Between a humanoid's waist joint and the column above it sits this part. Heights count from the joint's output face, angles from the robot's side.

The output has a 74 mm spigot 3 mm high, eight M6 threads on a 97 mm circle at 15, 45, 135, 165, 195, 225, 315 and 345°, and a 4 mm dowel hole at 90°. Its fixed case is 141.8 mm across and ends at -1 mm; the fixed pedestal, 175 mm across, ends at -4 mm.

The column's foot, 84 mm across, must stand at +24 mm. It has a 40 mm pilot bore, six M8 threads on a 58 mm circle from 30°, and a 6 mm dowel hole at 0° on that circle. It is fitted to this part first. Cables 11 mm thick pass the centre. Twist reaches 270 N m, tilt 430. 60 a year.

The order of fitting shapes this part. The column is screwed on first, from below, and the pair then goes onto the joint with screws from above, beside the column.

So six M8 heads hide in counterbores that open into the 74 mm recess underneath, each on a hardened washer of 15 x 8.4 x 1.6 mm with 10.4 mm of aluminium under it. At 27 kN apiece and a friction of 0.1 they hold 6 x 2.7 kN x 29 mm = 470 N m, against 270. A bare 13 mm head would then press 390 MPa on aluminium that yields at 276, so it would sink in and the screw would slacken; the washers bring the pressure down to 240 MPa. Their counterbores are 15.5 mm across and 9.6 mm deep, which keeps the heads 1 mm clear of the output's spigot. The eight M6 counterbores start 1 mm outside the 84 mm column. Their screws are tightened to 9 kN only: that presses 200 MPa and holds 8 x 0.9 kN x 48.5 mm = 350 N m.

The recess pilots the part on the output, and a 39.95 mm spigot on top pilots the column. A dowel at each face sets the angle. A 30 mm bore passes the cables.

It is turned from aluminium 6061-T6 and drilled from both sides. The outside widens downward from 115 to 175 mm, and its skirt hangs 3 mm down round the fixed case, 1 mm clear of the pedestal.

The part in CadQuery (millimetres):

```python
"""Waist cone."""

import math
import cadquery as cq


class Sizes(dict):
    """A set of named sizes."""

    def __getattr__(self, name):
        if name not in self:
            raise AttributeError(name)
        return self[name]


CLEAR = {6: 6.6, 8: 9}
SPOT = {6: 11}  # counterbores and spot faces
PLAY = 0.05
YAW_GEAR = Sizes(d=142, out_circle=97, out_screw=6, spigot=74,
                 bolts=(15, 45, 135, 165, 195, 225, 315, 345), pin=(4, 12, 90))  # its output is drilled so that a driver passes the waist housing
MOUNT_PIN = (6, 20)  # diameter and length of the dowel that clocks the column
WASHER = Sizes(t=1.6, spot=15.5)  # hardened, 15 x 8.4 x 1.6, under each M8 head: thickness and counterbore
RIM = 4  # the reducer's bright rim, between housing and link
PEDESTAL = Sizes(d=175, face=884, cone_top=908, cone_d=115)
WAIST = Sizes(circle=58, screw=8, screws=6, grip=12, pilot=40, spigot=4, bore=30)


def polar(d, angles):
    return [(d / 2 * math.cos(math.radians(a)), d / 2 * math.sin(math.radians(a))) for a in angles]


def level(z):
    return cq.Workplane("XY", origin=(0, 0, z))


def make_waist_cone():
    """Piloted on the yaw output; its spigot pilots the waist housing's column. Heights are from the floor: the output face lies at 884."""
    k, w, g, low, top = PEDESTAL, WAIST, YAW_GEAR, PEDESTAL.face - RIM + 1, PEDESTAL.cone_top
    room, recess, spigot, bore = g.d / 2 + 1.5, g.spigot / 2, (w.pilot - PLAY) / 2, w.bore / 2
    profile = [
        (room, low), (k.d / 2, low), (k.d / 2, low + 4), (k.cone_d / 2, top),
        (spigot, top), (spigot, top + w.spigot - 0.5), (spigot - 0.5, top + w.spigot),
        (bore + 1, top + w.spigot), (bore, top + w.spigot - 1), (bore, k.face + w.spigot),
        (recess, k.face + w.spigot), (recess, k.face + 0.5), (recess + 0.5, k.face), (room, k.face),
    ]
    cone = cq.Workplane("XZ").polyline(profile).close().revolve(360, (0, 0, 0), (0, 1, 0))

    cone = (
        cone.copyWorkplane(level(top))
        .pushPoints(polar(g.out_circle, g.bolts))
        .cboreHole(CLEAR[g.out_screw], SPOT[g.out_screw], 7)
    )

    seat = top - w.grip + WASHER.t  # of the washers, which count to the grip
    cone = (
        cone.copyWorkplane(level(seat))
        .polarArray(w.circle / 2, 180 / w.screws, 360, w.screws)
        .circle(CLEAR[w.screw] / 2)
        .cutBlind(w.grip)
        .copyWorkplane(level(seat))
        .polarArray(w.circle / 2, 180 / w.screws, 360, w.screws)
        .circle(WASHER.spot / 2)
        .cutBlind(-(WASHER.t + w.screw + 1))
    )

    return (
        cone.copyWorkplane(level(k.face))
        .pushPoints(polar(g.out_circle, [g.pin[2]]))
        .circle(g.pin[0] / 2)
        .cutBlind(g.pin[1] - 2)
        .copyWorkplane(level(top))
        .pushPoints([(w.circle / 2, 0)])
        .circle(MOUNT_PIN[0] / 2)
        .cutBlind(k.face - top)
    )


result = make_waist_cone()
```
